Three doors of a solvent cabinet have a large wired-glass window. Behind each opening, something must surround the pane, carry its weight and hold the screws of a clamp frame.

- Datum: the window's centre and the back of the door's 1.5 mm stainless skin.
- Opening: 500 x 860 mm.
- Pane: 524 x 884 x 6 mm, corners R17, 7 kg. A sponge channel fills 8 mm all round its edge, and its lips are squeezed to 2 mm on each face.
- The clamp frame, 2 mm thick, therefore seats 10 mm behind the skin.
- Its ten M4 x 8 screws stand at 275 mm to each side, at heights 0 and ±290, and at 195 mm to each side, at heights ±455.
- No screw may mark or pierce the door's face.
- NMP vapour reaches the inside.
- 40 cabinets, so 120 pieces a year.

A hoop of 10 mm square tube does all three jobs. Its depth is the pane's 6 mm plus two lips of 2 mm, so the clamp frame stops on metal and the sponge is always squeezed by the same amount.

Its inner faces stand 540 x 900 mm apart, 8 mm outside the pane on every side. The corners are bent to 30 mm at the tube's centre, which is 25 mm inside: the pane's R17 plus the same 8 mm of sponge. The lower side carries the glass, 7 kg or about 70 N.

The hoop is bent from one length, so no corner has to be mitred. Its ends leave a 40 mm gap in the lower side.

The screws bite in the tube's rear wall. At 2 mm it gives M4 nearly three turns. A screw reaches 6 mm into the tube and the far wall starts at 8, so the door's face is never touched.

The tube is 304 stainless, to weld to the skin and bear NMP vapour.

The part in CadQuery (millimetres):

```python
"""Large pane bead."""

import cadquery as cq

BEAD = 10
BEAD_WALL = 2
BEAD_OUT = 25
HOOP_R = 3 * BEAD
WINDOW = (500, 860)
GAP_START, GAP_END = 80, 120


def square_of(x, y):
    return [(i * x, j * y) for i in (-1, 1) for j in (-1, 1)]


def glazing_screws(x, y):
    sides = [(i * x, j * 290) for i in (-1, 1) for j in (-1, 0, 1)]
    return square_of(x - 80, y) + sides


def hoop(x, y, d):
    outer = cq.Workplane("XY").box(2 * x + d, 2 * y + d, d).edges("|Z").fillet(HOOP_R + d / 2)
    inner = cq.Workplane("XY").box(2 * x - d, 2 * y - d, d).edges("|Z").fillet(HOOP_R - d / 2)
    return outer.cut(inner)


def pane_bead(window):
    """A hoop of square tube behind the window, which surrounds the pane and takes its frame's screws.

    z = 0 is the middle of the tube's depth, 5 behind the back of the door's skin; +z points toward the skin.
    """
    x, y = window[0] / 2 + BEAD_OUT, window[1] / 2 + BEAD_OUT
    tube = hoop(x, y, BEAD).faces("<Z or >Z").edges().fillet(BEAD_WALL)
    bore = hoop(x, y, BEAD - 2 * BEAD_WALL)
    gap = (
        cq.Workplane("XY")
        .box(GAP_END - GAP_START, 2 * BEAD, 2 * BEAD)
        .translate(((GAP_START + GAP_END) / 2, -y, 0))
    )
    screws = (
        cq.Workplane("XY", origin=(0, 0, -BEAD / 2))
        .pushPoints(glazing_screws(x, y))
        .circle(4 / 2)
        .extrude(BEAD / 2)
    )
    return tube.cut(bore).cut(gap).cut(screws)


result = pane_bead(WINDOW)
```
